- Job: one of two identical rocking levers in a hand seamer. It carries a blade and presses it on sheet metal.
- Datum: main pivot axis (y). z points to the blade's front edge, x away from the opposite jaw.
- Main pivot: 7.9 mm shoulder, 9.6 mm long, shared with the other jaw, which is turned half a turn about z.
- Handle: 5.85 mm pin at x 11.8, z −24, between ears 11.6 mm apart.
- Blade: front edge at z 44, rear edge at z 12; its back, at x 8, is flat from z 14 to 36. Two M6 threads at z 21.2, y ±25.5, for M6 × 12 button-head screws whose tips must stay short of x 0. Keyway 6 mm wide, 70 mm long and 1.6 mm deep, along y at z 29.5.
- Loads: 1.2 kN at z 44, 2.2 kN at the handle pin, 3.4 kN at the main pivot.
- The jaws must stop each other when each has opened 6.5 degrees.
- Outdoors, occasional oil. 40,000 a year.

The clamp bends the neck with 1.2 kN × 33 mm = 40 N·m, about 290 MPa on a section of roughly 9 by 9.6 mm. The eye must also be halved in thickness to share the pivot. That calls for 42CrMo4, drop forged, hardened after machining and blackened.

Each eye is lapped to 4.75 mm, so two fill 9.5 mm of the shoulder and keep 0.1 mm of play. The lap has a rounded root and runs out gently into the throat, because stress gathers there.

The pad is 74.5 mm long and 5.5 mm thick. It leaves 6.5 mm of screw in the blade, with the tip at x 1.5. A key 62 mm long and 5.9 mm wide is left standing when the seat is milled. It limits the blade's skew to about 0.12 mm at its ends, which 6.6 mm screw holes could not do.

The tail is milled to 11.1 mm to turn between the ears. A heel beside the eye carries the milled stop face.

The part in FreeCAD (millimetres):

```python
"""Jaw. The forging, milled and drilled. Both jaws are alike, half a turn apart."""

import FreeCAD as App
import Part
from FreeCAD import Vector
from math import asin, cos, degrees, radians, sin, tan

LINK_X = 11.8
TAIL_L, REACH = 24, 44  # main pivot to the link rivets, and to the front edge
GAPE = 10  # between the front edges, when the jaws' heels meet
JAW_SWING = degrees(asin(GAPE / 2 / REACH))
PIN_HOLE, MAIN_HOLE = 6, 8
BLADE_T = 8
DRAFT, STOCK, EDGE_R = 7, 1, 0.8
KEYWAY_W = 6
PAD_L, PAD_TOP_L, PAD_T = 74.5, 67.5, 5.5
PAD_X = BLADE_T + PAD_T
PAD_REAR, PAD_BROW, PAD_FRONT = 13, 27.5, 36
PARTING_X = BLADE_T + 1
SCREW_HOLE = 6.6
SCREW_PITCH = 51
SCREW_Z = 21.2
KEY_L, KEY_Z, KEY_PLAY = 62, 29.5, 0.1  # a key on the seat lines the blade up
JAW_T, RIB_T = 9.5, 6.5
NECK_W, NECK_BLEND, RIB_FOOT_W, RIB_BLEND = 12.4, 4, 9.6, 3  # where the pad meets them
TAIL_T, TAIL_R = 11.1, 5.8  # the tail turns in the handle's fork
EYE_R, LAP_R, LAP_ROOT_R, LAP_MOUTH, HEEL_R = 8.5, 9.7, 1, 7.5, 11.5  # half lap, and the heel that stops the opening
HEEL_STOCK, HEEL_ROOT, HEEL_CUT_W, HEEL_CUT_L, HEEL_CUT_R = 0.8, 9.2, 4.3, 10, 2
JAW_BACK, ARCH_X = LINK_X + TAIL_R, 7.4
CHEEK_TOP, CHEEK_END = 11.2, -18.5  # the milled sides of the neck
THROAT_Z, ROOT_R = 10.5, 3
NECK_SECTION = [(-10, 5.2), (PARTING_X, 6.3), (14.5, 4.6), (JAW_BACK, RIB_T / 2, 1)]
TAIL_SECTION = [(-10, 5.2), (PARTING_X, 6.7), (15.7, 6.1), (JAW_BACK, RIB_T / 2, 1)]

X, Y, Z = Vector(1, 0, 0), Vector(0, 1, 0), Vector(0, 0, 1)


def slope(angle):
    return tan(radians(angle))


def polar(radius, angle):
    return Vector(radius * cos(radians(angle)), radius * sin(radians(angle)), 0)


def rounded(origin, u_axis, v_axis, *corners):
    """A closed wire through corners (u, v) or (u, v, radius)."""
    points = [origin + u_axis * c[0] + v_axis * c[1] for c in corners]
    bends = []
    for i, corner in enumerate(corners):
        point = points[i]
        if len(corner) == 2:
            bends.append((point,))
            continue
        radius = corner[2]
        back = (points[i - 1] - point).normalize()
        ahead = (points[(i + 1) % len(points)] - point).normalize()
        half = back.getAngle(ahead) / 2
        trim = radius / tan(half)
        middle = (back + ahead).normalize() * (radius / sin(half) - radius)
        bends.append((point + back * trim, point + middle, point + ahead * trim))
    edges = []
    for i, bend in enumerate(bends):
        edges.append(Part.LineSegment(bends[i - 1][-1], bend[0]).toShape())
        if len(bend) == 3:
            edges.append(Part.Arc(*bend).toShape())
    return Part.Wire(edges)


def both_sides(*corners):
    """Corners on the +v side, followed by their mirror images."""
    return [*corners, *[(c[0], -c[1], *c[2:]) for c in reversed(corners)]]


def jaw_forging():
    """Origin: the main pivot. The dies part at PARTING_X."""
    heel, inner, tip = polar(HEEL_R, JAW_SWING - 90), LINK_X - TAIL_R, -TAIL_L - TAIL_R
    brow = PAD_BROW - (JAW_BACK - PAD_X) * (PAD_FRONT - PAD_BROW) / (PAD_X - PARTING_X)
    sections = [
        rounded(Vector(0, 0, z), X, Y, *both_sides(*corners))
        for z, corners in ((tip - 2, TAIL_SECTION), (CHEEK_END, TAIL_SECTION), (CHEEK_END + 4, NECK_SECTION), (PAD_FRONT, NECK_SECTION))
    ]
    body = Part.makeLoft(sections, True, True)

    # the rib blends into the pad
    rib_foot = Part.Face(
        rounded(Vector(0, 0, PAD_REAR + 1.6), X, Y,
                *both_sides((PAD_X - 1, RIB_FOOT_W), (PAD_X, RIB_FOOT_W), (PAD_X, RIB_FOOT_W / 2, RIB_BLEND), (JAW_BACK - 1, RIB_T / 2)))
    ).extrude(Z * (PAD_BROW - PAD_REAR))

    # heel, arch, tail, rib, throat and eye
    profile = Part.Face(
        rounded(Vector(0, -TAIL_T, 0), X, Z,
                (-HEEL_STOCK, 0), (heel.x - HEEL_STOCK, heel.y), (ARCH_X, heel.y - 0.7, 5), (ARCH_X, CHEEK_END, 6),
                (inner, 2 - TAIL_L, 6), (inner, tip + 1.5, 3), (PARTING_X, tip - 0.3), (JAW_BACK + 0.3, tip + 0.5, 5),
                (JAW_BACK + 0.3, brow - 0.5, 5), (PAD_X, PAD_BROW), (PARTING_X, PAD_BROW),
                (BLADE_T - STOCK, PAD_REAR + 1), (BLADE_T - STOCK, THROAT_Z, 3), (-0.9, EYE_R - 0.1))
    ).extrude(Y * (2 * TAIL_T))
    profile = profile.fuse(Part.makeCylinder(EYE_R, 2 * TAIL_T, Vector(0, -TAIL_T, 0), Y))

    under = (PARTING_X - BLADE_T + STOCK) * slope(DRAFT)
    # the pad blends into the neck
    pad_sections = [
        rounded(Vector(x, 0, 0), Z, Y,
                *both_sides((front, length / 2), (rear, length / 2), (rear, neck / 2, NECK_BLEND), (rear - NECK_BLEND - 1, neck / 2)))
        for x, length, rear, front, neck in ((BLADE_T - STOCK, PAD_L - 2 * under, PAD_REAR + under, PAD_FRONT - under, NECK_W - 2 * under),
                                             (PARTING_X, PAD_L, PAD_REAR, PAD_FRONT, NECK_W), (PAD_X, PAD_TOP_L, PAD_REAR + 0.7, PAD_BROW, RIB_FOOT_W))
    ]
    pad = Part.makeLoft(pad_sections, True, True)
    pad = pad.makeFillet(EDGE_R, [e for e in pad.Edges if e.CenterOfMass.x > PARTING_X + 1])
    return body.fuse(rib_foot).common(profile).fuse(pad)


# blade seat
seat = Part.Face(
    rounded(Vector(0, -PAD_L, 0), X, Z, (0, THROAT_Z), (BLADE_T, THROAT_Z, ROOT_R), (BLADE_T, REACH), (0, REACH))
).extrude(Y * (2 * PAD_L))

# the key, left standing in the seat's stock
key_w = KEYWAY_W - KEY_PLAY
key = Part.makeBox(STOCK, KEY_L, key_w, Vector(BLADE_T - STOCK, -KEY_L / 2, KEY_Z - key_w / 2))

# cheeks and tail faces
cheek = Part.Face(
    rounded(Vector(-REACH, 0, 0), Y, Z,
            (JAW_T / 2, CHEEK_TOP, ROOT_R), (JAW_T / 2, CHEEK_END, ROOT_R), (TAIL_T, CHEEK_END), (TAIL_T, CHEEK_TOP))
).extrude(X * (2 * REACH))
cheek = cheek.fuse(Part.makeBox(2 * REACH, TAIL_T / 2, REACH, Vector(-REACH, TAIL_T / 2, -REACH)))
cheeks = cheek.fuse(cheek.mirror(Vector(0, 0, 0), Y))

# half lap, with a round root
lap = Part.Face(
    rounded(Vector(0, 0, 0), X, Y, (0, 0), (-LAP_R, 0, LAP_ROOT_R), (-LAP_R, JAW_T), (0, JAW_T))
).revolve(Vector(0, 0, 0), Y, 360)

# it runs out gently into the throat
mouth = Part.Face(
    rounded(Vector(0, 0, 0), X, Y, (-LAP_MOUTH, JAW_T), (-LAP_MOUTH, 0, ROOT_R), (LAP_MOUTH, 0, ROOT_R), (LAP_MOUTH, JAW_T))
).extrude(Z * PAD_REAR)

# the heel's stop face, and both pivot holes
heel_top = HEEL_CUT_R - HEEL_ROOT
heel_cut = Part.Face(
    rounded(Vector(0, -TAIL_T, 0), X, Z,
            (-HEEL_CUT_W, heel_top - HEEL_CUT_L, HEEL_CUT_R), (0, heel_top - HEEL_CUT_L, HEEL_CUT_R),
            (0, heel_top, HEEL_CUT_R), (-HEEL_CUT_W, heel_top, HEEL_CUT_R))
).extrude(Y * (2 * TAIL_T))
heel_cut = heel_cut.rotated(Vector(0, 0, 0), Vector(0, -1, 0), JAW_SWING)
pivot_holes = [
    Part.makeCylinder(MAIN_HOLE / 2, 2 * TAIL_T, Vector(0, -TAIL_T, 0), Y),
    Part.makeCylinder(PIN_HOLE / 2, 2 * TAIL_T, Vector(LINK_X, -TAIL_T, -TAIL_L), Y),
]

screw_holes = [
    Part.makeCylinder(SCREW_HOLE / 2, JAW_BACK, Vector(0, y, SCREW_Z), X)
    for y in (-SCREW_PITCH / 2, SCREW_PITCH / 2)
]

result = (
    jaw_forging()
    .cut(seat)
    .fuse(key)
    .cut(cheeks)
    .cut(lap)
    .cut(mouth)
    .cut(heel_cut)
    .cut(pivot_holes)
    .cut(screw_holes)
    .removeSplitter()
)
Part.show(result)
```
